Joins a robot's upper arm, a carbon tube, to the output flange of its shoulder reducer.

- Datum: x along the tube from the shoulder axis; z along that axis toward the reducer, 0 at the tube's centre line.
- Output flange: 63 across, face at z = 25, recess 31.5 H7 and 6 deep. On a 50 mm circle, every 45°, it has seven M6 threads 13 deep and, at x = 25, a 6 mm hole for a locating pin.
- Tube: 42 outside, 38 inside, starting at x = 62; it is bonded.
- Fixed bracket: its face is at z = 34; keep below z = 30.
- Setting pin: 6 mm, parallel to z, through the hub at x = 50 into the bracket.
- End stop: a polyurethane buffer, 32 across, meets the hub from above at x = 76, 24.5 mm off the centre line, with 3.3 kN.
- Load: 250 Nm peak, reversing; as light as possible.
- 900 a year.

The peak of 250 Nm has to pass a 50 mm bolt circle by friction. Seven M6 screws of class 12.9, at about 16 kN, grip 0.42 kNm at a friction of 0.15. Each head then presses on its seat with 16 kN / 44 mm² = 360 MPa. That is too much for 6061, so the hub is 7075.

It is milled from solid, because the body flows from a flat flange 12.5 mm thick into a round sleeve whose centre lies 25 mm behind the flange's face. The screw heads are sunk, with 6 mm of metal under them.

A 31.48 mm spigot, 4 long, centres the hub, and the eighth hole takes the pin that clocks it.

The sleeve is 49 mm across with a bore of 42.2, so 3.4 mm of wall, and holds 36 mm of tube. It runs from x = 62 to 98, which puts the buffer's contact at x = 76 over the bonded tube. A 6 mm cross hole at x = 50 passes the setting pin.

The model, in CadQuery:

```python
"""Arm hub. From the reducer's output flange to the sleeve for the arm's tube."""

import math
import cadquery as cq

ARM_ZERO, ARM_ZERO_PIN = (50, 0), 6  # a setting pin through hub and bracket holds the arm at its zero
OUTPUT_FACE = 25
OUTPUT_PILOT = 31.5
OUTPUT_CIRCLE = 25
ARM_TUBE_D = 42
ARM_TUBE_START = 62
HUB_END = 98
SLEEVE_R = 24.5
HUB_SEAT = 19
HUB_ROWS = [(-32, -32, 32, 12.5, 30, 5), (8, -32, 32, 12.5, 30, 5), (28, -28, 28, 6, 28, 4), (45, -25.5, 25.5, -12, 26, 2.8),
            *((x, -SLEEVE_R, SLEEVE_R, -SLEEVE_R, SLEEVE_R, 2) for x in (ARM_TUBE_START + 2, HUB_END))]
CLEARANCE = {2.5: 2.9, 3: 3.4, 4: 4.5, 5: 5.5, 6: 6.6, 8: 9, 10: 11}
LEAD = 0.5  # lead-in chamfer


def section(x, y0, y1, z0, z1, n):
    """A superellipse across X; n is 2 for an ellipse and more for a fuller one."""
    y, half, mid, edges = (y0 + y1) / 2, (y1 - y0) / 2, (z0 + z1) / 2, []
    for high in (z1 - mid, z0 - mid):
        turns = [k * math.pi / 400 for k in range(401)]
        fine = [cq.Vector(x, y + half * math.copysign(abs(math.cos(t)) ** (2 / n), math.cos(t)), mid + high * (abs(math.sin(t)) ** (2 / n) if 0 < k < 400 else 0)) for k, t in enumerate(turns)]
        points, length = spaced(fine, 12)
        tangents = [cq.Vector(0, 0, way * math.copysign(length / 12, high)) for way in (1, -1)]
        edges.append(cq.Edge.makeSpline(points, tangents, parameters=list(range(13)), scale=False))
    return cq.Wire.assembleEdges(edges)


def spaced(fine, count):
    """Points at even steps along a fine polyline, and its length."""
    run = [0]
    for a, b in zip(fine, fine[1:]):
        run.append(run[-1] + (b - a).Length)
    points = [fine[0]]
    for k in range(1, count):
        s = run[-1] * k / count
        i = sum(r <= s for r in run) - 1
        points.append(fine[i] + (fine[i + 1] - fine[i]) * ((s - run[i]) / (run[i + 1] - run[i])))
    return [*points, fine[-1]], run[-1]


def blended(rows, x):
    """The row at x, on curves that pass through the given rows and never overshoot them."""
    rates = [[(v - u) / (b[0] - a[0]) for u, v in zip(a, b)] for a, b in zip(rows, rows[1:])]
    slopes = [[1, *[0] * (len(rows[0]) - 1)], *([2 * p * q / (p + q) if p * q > 0 else 0 for p, q in zip(a, b)] for a, b in zip(rates, rates[1:]))]
    slopes.append(slopes[0])
    k = min(sum(r[0] <= x for r in rows) - 1, len(rows) - 2)
    h = rows[k + 1][0] - rows[k][0]
    t = (x - rows[k][0]) / h
    return [(1 + 2 * t) * (1 - t) ** 2 * a + t * (1 - t) ** 2 * h * p + t * t * (3 - 2 * t) * b + t * t * (t - 1) * h * q for a, b, p, q in zip(rows[k], rows[k + 1], slopes[k], slopes[k + 1])]


start, end = HUB_ROWS[0][0], HUB_ROWS[-1][0]
body = cq.Solid.makeLoft([section(x, y0 - 3 * max(0, 1 - (x / 30) ** 2 * (x > 0)), y1 + 3 * max(0, 1 - (x / 30) ** 2 * (x > 0)), z0, z1, n)
                          for x, y0, y1, z0, z1, n in (blended(HUB_ROWS, start + (end - start) * k / 30) for k in range(31))])
envelope = (
    cq.Workplane("XY", origin=(0, 0, -30))
    .moveTo(0, -31.5)
    .lineTo(end + 1, -31.5)
    .lineTo(end + 1, 31.5)
    .lineTo(0, 31.5)
    .threePointArc((-31.5, 0), (0, -31.5))
    .close()
    .extrude(OUTPUT_FACE + 30)
)
pilot = (
    cq.Workplane("XY", origin=(0, 0, OUTPUT_FACE))
    .circle(OUTPUT_PILOT / 2 - 0.01)
    .extrude(4)
    .faces(">Z")
    .chamfer(LEAD)
)

# Output flange: seven screws from below and one pin from above
output_screws = cq.Workplane("XY").polarArray(OUTPUT_CIRCLE, 45, 270, 7)
screw_heads = output_screws.circle(10.5 / 2).extrude(HUB_SEAT)
screw_holes = output_screws.circle(CLEARANCE[6] / 2).extrude(OUTPUT_FACE)
output_pin = (
    cq.Workplane("XZ", origin=(OUTPUT_CIRCLE, 0, OUTPUT_FACE))
    .polyline([(0, 0), (3 + LEAD, 0), (3, -LEAD), (3, -7), (2.9, -7), (2.9, -8), (0, -9.7)])
    .close()
    .revolve(360, (0, 0), (0, 1))
)

zero_pin = (
    cq.Workplane("XY", origin=(*ARM_ZERO, OUTPUT_FACE))
    .circle(ARM_ZERO_PIN / 2)
    .extrude(-(OUTPUT_FACE + SLEEVE_R))
)

# Socket for the arm's tube
tube_r = (ARM_TUBE_D + 0.2) / 2
tube_socket = (
    cq.Workplane("XY")
    .polyline([(ARM_TUBE_START, 0), (HUB_END, 0), (HUB_END, tube_r + LEAD), (HUB_END - LEAD, tube_r), (ARM_TUBE_START, tube_r)])
    .close()
    .revolve(360, (0, 0), (1, 0))
)

hub = (
    cq.Workplane(obj=body)
    .intersect(envelope)
    .union(pilot)
    .cut(screw_heads)
    .cut(screw_holes)
    .cut(output_pin)
    .cut(zero_pin)
    .cut(tube_socket)
)

result = hub
```
